It closes the electrics bay of a desktop machine and carries the controls. Datum: machine's middle (x), bench (z).
- Bay front: 590 wide, z 24 to 161, opening 556 x 108 round z 92. M3 threads at x 0, ±142.5 and ±285, z 32 and 154.
- Controls at z 92: stop button, 22.3 hole, x 47; lamp, 12.2 hole, x 175; mains switch, x 226, 10 mm hole and four M4 on a 36 square.
- Display: a light block 100 x 92 round x -175.6, z 92, comes forward nearly flush with the panel's face. Its board hangs from four M3 standoffs at x -242 and -66, z 49 and 135.
- A bonded window later covers x -271 to -37, z 37 to 147.
- The panel needs its own earth point.
- It comes off for every service. 300 a year.

A flat sheet is enough, because the bay's front flanges stiffen it all round. It is laser-cut from 2 mm DC01 and powder coated, with no bends: 590 x 136 mm, which leaves half a millimetre free above and below.

Ten M3 screws hold the rim, and every control mounts in its own hole, so the panel comes away as one unit with display and switches.

The light block needs to pass through the sheet. Its opening is 102 x 94 mm, 1 mm larger on each side. The standoffs are pressed into 4.2 mm holes, which leaves no screw heads at the front.

For the earth lead there is a 4 mm hole for a pressed stud at x -48, z 55. Like the standoffs, it lies under the window, so none of these fixings shows. At the back a 10 mm circle round the stud is masked before coating, because the earth lead's toothed washer has to bite bare steel. The corners are rounded to 2 mm.

The model, in build123d:

```python
"""Front panel. It lies on its back; y is the height above the bench, the brief's z."""

from build123d import *

CLEAR = {3: 3.4, 4: 4.5, 5: 5.5, 6: 6.6}  # ISO 273 medium
SHEET = 2
FOOT_H = 24
PLINTH_X = 295
PLINTH_TOP = 161
PANEL_SCREWS = [(142.5 * k, z) for k in range(-2, 3) for z in (32, 154)]
CONTROLS_Z, STOP_X, PILOT_X, SWITCH_X = 92, 47, 175, 226
STOP_HOLE, PILOT_HOLE, SWITCH_HOLE, SWITCH_SQUARE = 22.3, 12.2, 10, 36  # IEC 60947-5-1 for the stop button
WINDOW_X = -154
DIGITS = [(-61 + 19.7 * k, 31.5 * row) for row in (1, 0, -1) for k in range(5)]  # from the window's middle
MASK = (100, 92, 7.4)
MASK_X = DIGITS[2][0]
DISPLAY_HOLES = [(x, y) for x in (-88, 88) for y in (-43, 43)]
PANEL_EARTH_AT = (-48, 55)
STANDOFF_D = {3: 4.2, 4: 7.1}  # self-clinching standoffs
UP, DOWN, LEFT, RIGHT, FORE, AFT = (0, 0, 1), (0, 0, -1), (-1, 0, 0), (1, 0, 0), (0, -1, 0), (0, 1, 0)
UNDER = (Align.CENTER, Align.CENTER, Align.MAX)
CUT = Mode.SUBTRACT
SIDES = (-1, 1)


def grid(dx, dy, at=(0, 0)):
    """The corners of a rectangle, or the ends of a line."""
    return sorted({(at[0] + i * dx / 2, at[1] + j * dy / 2) for i in SIDES for j in SIDES})


def on_z(z, points):
    return [(x, y, z) for x, y in points]


def facing(point, out):
    """A place on a face, with z pointing out of it."""
    turn = {UP: (0, 0, 0), DOWN: (180, 0, 0), FORE: (90, 0, 0), AFT: (-90, 0, 0), RIGHT: (0, 90, 0), LEFT: (0, -90, 0)}
    return Location(point, turn[out])


def drill(points, out, d, depth):
    with Locations(*[facing(p, out) for p in points]):
        Cylinder(d / 2, depth, align=UNDER, mode=CUT)


def rounded(plane, w, h, r, *middles):
    with BuildSketch(plane) as outline:
        with Locations(*(middles or [(0, 0)])):
            RectangleRounded(w, h, r)
    return outline.sketch


with BuildPart() as panel:
    extrude(rounded(Plane.XY, 2 * PLINTH_X, PLINTH_TOP - FOOT_H - 1, 2, (0, (PLINTH_TOP + FOOT_H) / 2)), SHEET)
    extrude(rounded(Plane.XY, MASK[0] + 2, MASK[1] + 2, 1, (WINDOW_X + MASK_X, CONTROLS_Z)), SHEET, mode=CUT)
    for x, d in ((STOP_X, STOP_HOLE), (PILOT_X, PILOT_HOLE), (SWITCH_X, SWITCH_HOLE)):
        drill([(x, CONTROLS_Z, SHEET)], UP, d, SHEET)
    drill(on_z(SHEET, grid(SWITCH_SQUARE, SWITCH_SQUARE, (SWITCH_X, CONTROLS_Z))), UP, CLEAR[4], SHEET)
    drill(on_z(SHEET, PANEL_SCREWS), UP, CLEAR[3], SHEET)
    drill(on_z(SHEET, [(WINDOW_X + x, CONTROLS_Z + y) for x, y in DISPLAY_HOLES]), UP, STANDOFF_D[3], SHEET)
    drill(on_z(SHEET, [PANEL_EARTH_AT]), UP, 4, SHEET)

result = panel.part
```
